This part ends a robot's shoulder travel both ways. It stands on a flat iron wall, 49 mm thick behind the lower cup but only 23 mm behind the upper one and the dowel and screw next to it, and carries two crush cups, 25 mm across and 26 mm long, each with an M5 screw. Measured from the shoulder axis, one cup's seat is centred 154 mm back and 86 mm up and looks forward and up at 45°. The other's is 153 mm back and 11 mm up and looks forward and down, 49° below level. Both centres lie 38 mm out from the wall, and the arm sweeps past at 56 mm. A crash puts 35 kN on either cup, and the block must come off and go back without losing its place. Yearly need: 300.

Both cups sit on one block, so the wall is machined once and their positions hold to each other. The outline is a six-sided prism whose two forward faces carry the cups. It is milled from C45 bar, 51 mm high, which leaves 5 mm under the passing arm.

The blows run along the wall, and screws in clearance holes would let the block shift. Two hardened 10 mm dowels take them instead. Each stands within 1.5 mm of one cup's line of force, so the blow meets it head on: 35,000 / 78.5 = 446 MPa of shear if that dowel carries everything, which a hardened pin stands. The block's dowel holes are reamed to 10.05 mm, so it slips on and off.

The force acts 38 mm above the wall and tries to tip the block. Three M12 screws between the dowels hold it down, with their heads sunk 13 mm.

The part in build123d (millimetres):

```python
"""Buffer block. Ends the shoulder's travel both ways; two hardened dowels take the blow.

The origin lies on the shoulder axis, level with the wall's face: X points back, Y up, and Z out from the wall.
"""

import math
from typing import NamedTuple
from build123d import *

PITCH = {3: 0.5, 4: 0.7, 5: 0.8, 6: 1, 8: 1.25, 10: 1.5, 12: 1.75, 14: 2}  # ISO 261 coarse threads
CLEAR = {3: 3.4, 4: 4.5, 5: 5.5, 6: 6.6, 8: 9, 10: 11, 12: 13.5, 14: 15.5}  # ISO 273 clearance holes
POINT = 140


class Holes(NamedTuple):
    """Like holes that enter a face against its normal."""
    face: Plane
    spots: list
    d: float
    depth: float
    kind: str = "through"  # or blind, tapped, tapped through, reamed, reamed through, countersunk
    sink: tuple = ()  # a counterbore or spot face above the face: diameter, height
    fine: float = 0  # the pitch, if it isn't coarse
    point: float = POINT

    @property
    def pitch(self):
        return self.fine or PITCH[self.d]

    @property
    def head(self):
        """The diameter of the countersink, for ISO 10642."""
        return 2.24 * int(self.d)

    def places(self, above=0):
        return [self.face.location * Pos(x, y, above) for x, y in self.spots]

    def threads(self):
        ends = [(top.position, (top * Pos(0, 0, -self.depth)).position) for top in self.places()]
        return [{"male": False, "d": self.d, "pitch": self.pitch, "from": tuple(a), "to": tuple(b)} for a, b in ends]


def polar(radius, angle, centre=(0, 0)):
    return centre[0] + radius * math.cos(math.radians(angle)), centre[1] + radius * math.sin(math.radians(angle))


def spun(angle, *corners):
    """The same corners, turned about the origin; a corner's radius stays with it."""
    return [(*polar(v, angle + 90, polar(u, angle)), *radius) for u, v, *radius in corners]


def mirrored(spots):
    """The same spots as seen from the other side."""
    return [(x, -y) for x, y in spots]


def above(z, x=0, y=0):
    """A face that looks toward +Z."""
    return Plane((x, y, z), (1, 0, 0), (0, 0, 1))


def below(z, x=0, y=0):
    """A face that looks toward -Z."""
    return Plane((x, y, z), (1, 0, 0), (0, 0, -1))


def arm_side(x, y=0, z=0):
    return Plane((x, y, z), (0, 1, 0), (1, 0, 0))


def sideways(angle, spot, z):
    """An upright face through a spot, that looks along the angle."""
    return Plane((*spot, z), (0, 0, 1), (*polar(1, angle), 0))


SHOULDER = (-150, 430)  # y, z over the base's foot


class Cup(NamedTuple):
    """A hard stop of 6063-T6, screwed down through its floor. It stands rigid against the drive's peak torque; in a crash its wall folds, and it is changed."""
    d: float
    height: float
    wall: float
    floor: float
    screw: tuple

    def tap(self, face):
        d, length = self.screw
        return Holes(face, [(0, 0)], d, length - self.floor + 1.5 * PITCH[d], "tapped")


SHOULDER_RANGE = (47, 167)
OVERRUN = 2  # from the end of a range to the stop
SHOULDER_ENDS = (SHOULDER_RANGE[0] - OVERRUN, SHOULDER_RANGE[1] + OVERRUN)
CUP = Cup(25, 26, 2.25, 4, (5, 10))  # swivel and shoulder: rigid to 32 kN, then 35 kN over 15 mm, 525 J
STOP_DOWEL, STOP_CORNER = (10, 30), 3
STOP_DOWEL_SEAT = STOP_DOWEL[0] - 0.02  # a stock undersize reamer: the dowels stay tight in the turret when a stop comes off
STOP_DOWEL_SLIP = STOP_DOWEL[0] + 0.05  # a stock oversize reamer: any stop slips over any turret's two dowels
DOG = (152, 188, 22, 86)
TAIL_R = 140
TAIL_TIP_R = 13
TAIL_SLANT = 30
TAIL_LEVER = 108
BLOCK_X, BLOCK_H, BLOCK_BUFFER = 78, 51, 38  # the wall's face, from the robot's swivel axis; the block's height; the cups' height over the wall
DOG_FACE, TAIL_FACE = -DOG[2] - CUP.height, TAIL_R * math.sin(math.radians(TAIL_SLANT)) + TAIL_TIP_R + CUP.height  # the cups' seats, from the shoulder axis
TAIL_WAY = SHOULDER_ENDS[1] - 90 - TAIL_SLANT  # the way that the tail lug pushes
BLOCK = [(*corner, STOP_CORNER) for corner in (*spun(SHOULDER_ENDS[0], (133, DOG_FACE), (187, DOG_FACE)), (186, 77), (186, 10), *spun(TAIL_WAY, (TAIL_FACE, -TAIL_LEVER - 15), (TAIL_FACE, 19 - TAIL_LEVER)))]
BLOCK_SCREWS = Holes(arm_side(BLOCK_X, *SHOULDER), [(174, 38), (174, 60), (145, 49)], 12, 27, "tapped")
BLOCK_DOWELS = Holes(BLOCK_SCREWS.face, [(161, 22), (165, 77)], STOP_DOWEL_SEAT, STOP_DOWEL[1] / 2, "reamed")
BLOCK_HOLES = Holes(above(BLOCK_H - 13), BLOCK_SCREWS.spots, CLEAR[12], BLOCK_H - 13, sink=(20, 13))
BLOCK_DOWEL_HOLES = Holes(below(0), mirrored(BLOCK_DOWELS.spots), STOP_DOWEL_SLIP, STOP_DOWEL[1] - BLOCK_DOWELS.depth + 1, "reamed")
BLOCK_TAPS = [CUP.tap(sideways(SHOULDER_ENDS[0] + 90, *spun(SHOULDER_ENDS[0], (sum(DOG[:2]) / 2, DOG_FACE)), BLOCK_BUFFER)),
              CUP.tap(sideways(TAIL_WAY + 180, *spun(TAIL_WAY, (TAIL_FACE, -TAIL_LEVER)), BLOCK_BUFFER))]


def outline(points, plane=Plane.XY):
    """A sketch through corners (u, v); a third number rounds that corner."""
    flat = [p[:2] for p in points]
    clockwise = sum((b[0] - a[0]) * (b[1] + a[1]) for a, b in zip(flat, flat[1:] + flat[:1])) > 0
    with BuildSketch(plane) as sketch:
        Polygon(*(flat[::-1] if clockwise else flat), align=None)
        for u, v, radius in [p for p in points if len(p) == 3]:
            fillet(sketch.vertices().sort_by_distance((u, v, 0))[0], radius)
    return sketch.sketch


def turned(profile, plane=Plane.XY):
    """A solid of revolution about the plane's normal, from corners (radius, height)."""
    with BuildPart() as solid:
        revolve(outline(profile, Plane.XZ), Axis.Z)
    return solid.part.moved(plane.location)


def drill(*sets):
    """Cuts sets of holes from the piece that is being built."""
    tools = []
    for holes in sets:
        r, top = holes.d / 2, [(0, 1), (holes.d / 2, 1)]
        if holes.sink:
            top = [(0, holes.sink[1] + 1), (holes.sink[0] / 2, holes.sink[1] + 1), (holes.sink[0] / 2, 0), (r, 0)]
        if holes.kind == "countersunk":
            head = holes.head / 2
            top = [(0, 1), (head, 1), (head, 0), (r, r - head)]
        if holes.kind in ("tapped", "reamed", "blind"):
            core, extra = (r - holes.pitch / 2, 2 * holes.pitch) if holes.kind == "tapped" else (r - 0.1, 1) if holes.kind == "reamed" else (r, 0)
            end = [(r, -holes.depth), (core, -holes.depth)] * bool(extra) + [(core, -holes.depth - extra), (0, -holes.depth - extra - core / math.tan(math.radians(holes.point / 2)))]
        else:
            end = [(r, -holes.depth - 1), (0, -holes.depth - 1)]
        tool = turned(top + end)
        tools += [tool.moved(place) for place in holes.places()]
    add(tools, mode=Mode.SUBTRACT)


with BuildPart() as block:
    extrude(outline(BLOCK), BLOCK_H)
    drill(BLOCK_HOLES, BLOCK_DOWEL_HOLES, *BLOCK_TAPS)

result = block.part
```
